Design the deck panel for the foot section of a powered bed, 20,000 a year. Distances run footward from the knee hinge, whose axis lies 12.5 mm below the panel's underside, and sideways from the centreline.

- Steel tubes support it at 50 and 337 mm. M6 bolts come up at 50 (194 and 620 either side) and at 337 (centre and 620 either side).
- The thigh panel ends 20 mm before the axis and tilts away from this one. Hard edges stay 20 mm apart.
- The cover's outer face is at 465 at the foot and 762 at the sides, with at least 25 mm of foam inside it.
- A mattress stop stands in two sockets at 388, 347 either side. Each has a 14 mm round stem and two M4 screws, 16 mm either side of it across the bed, all going through to a steel backing. Each brings 12.5 N·m.
- A massage motor hangs below at 160, 275 to one side, on two 4.2 mm tapping screws 106 mm apart across the bed.
- Someone may sit on the side edge: 1,100 N.

Between the tubes the panel spans 287 mm. A sitter of 1,100 N makes 79 N·m; spread over a 300 mm strip of 12 mm plywood that is 11 MPa, which plywood bears.

The outline is 417 × 1,470 mm. It starts 20 mm from the hinge, so the gap to the thigh panel is 40 mm when flat and only opens as the knee rises. It stops 27 mm inside the cover's outer face at the sides and 28 mm at the foot, for the foam edge and the cloth.

The mattress stop's sockets need 14 mm holes with a 4.5 mm screw hole on each side. The screws clamp the plywood between socket and steel backing, so the push isn't left to the wood's edge. Seven T-nut seats are sunk 1.5 mm, so the top stays flat. Two 3 mm pilot holes place the massage motor without measuring. All this is routed from the sheet in one programme.

CAD program (CadQuery, mm):

```python
"""Foot panel, where it lies in the flat bed: x runs footward, and the knee hinge's axis is at x = 540, z = 336.5."""

import cadquery as cq

DECK_W, FOOT_X = 1524, 1004  # queen mattress, 60 x 80 in
CLOTH = 1
PLY = 12
RIM = 26
KNEE_GAP = 20
RETAINER_Y = 347
PEG_X = 928
SOCKET_SCREW = 16
SOCKET_D = 14
RAIL = (20, 30, 3)
BEARER = (25, 25, 2)
RAIL_Y = 450
RAIL_LOW = 294
KNEE_X = 540
BEARER_HALF = 665  # all cross tubes run out to the border and carry whoever sits on it
WING_X = 590
END_BEARER_X = 877
LINK_T = 8
T_NUT_D = 7.5
T_NUT_SEAT = 20
T_NUT_T = 1.5
SHORT_SLEEVE = 28
BUSH_T = 1
THRUST_T = 2
EYE_PLAY = 0.5
SCREW_HOLE = 4.5
PILOT_D = 3
MASSAGER = (90, 56, 36)  # housing, with a screw 8 beyond each end
MASSAGER_AT = (700, 275)
HALF_W = DECK_W / 2
RAIL_TOP = RAIL_LOW + RAIL[1]
PLY_Z = RAIL_TOP + BEARER[1]
PANEL_HALF = HALF_W - CLOTH - RIM
SLEEVE_FACE = RAIL_Y + SHORT_SLEEVE / 2
THRUST_GAP = THRUST_T + 2 * EYE_PLAY
LINK_Y = SLEEVE_FACE - SHORT_SLEEVE - THRUST_GAP - LINK_T / 2
ARM_Y = LINK_Y - LINK_T / 2 - BUSH_T - THRUST_GAP - SHORT_SLEEVE / 2
WING_L = BEARER_HALF - ARM_Y - RAIL[0] / 2
SIDES = (-1, 1)
BOLT_YS, WING_BOLT = (-620, 0, 620), WING_L - 45  # where the tubes are least bent by a sitter on the edge
DECK_BOLTS = [(END_BEARER_X, y) for y in BOLT_YS]
DECK_BOLTS += [(WING_X, s * (ARM_Y + f * (RAIL[0] / 2 + WING_BOLT))) for s in SIDES for f in SIDES]
SOCKET_SCREWS = [s * RETAINER_Y + f * SOCKET_SCREW for s in SIDES for f in SIDES]
PILOTS = [(MASSAGER_AT[0], MASSAGER_AT[1] + s * (MASSAGER[0] / 2 + 8)) for s in SIDES]

# from and to of what lies inside the foam rim
x0, x1 = KNEE_X + KNEE_GAP, FOOT_X - CLOTH - RIM

result = (
    cq.Workplane("XY", origin=((x0 + x1) / 2, 0, PLY_Z))
    .box(x1 - x0, 2 * PANEL_HALF, PLY, centered=(True, True, False))
    .faces(">Z")
    .workplane(origin=(0, 0, PLY_Z + PLY))
    .pushPoints([(PEG_X, s * RETAINER_Y) for s in SIDES])
    .hole(SOCKET_D)
    .pushPoints([(PEG_X, y) for y in SOCKET_SCREWS])
    .hole(SCREW_HOLE)
    .pushPoints(DECK_BOLTS)
    .cboreHole(T_NUT_D, T_NUT_SEAT, T_NUT_T)
    .pushPoints(PILOTS)
    .hole(PILOT_D)
)
```
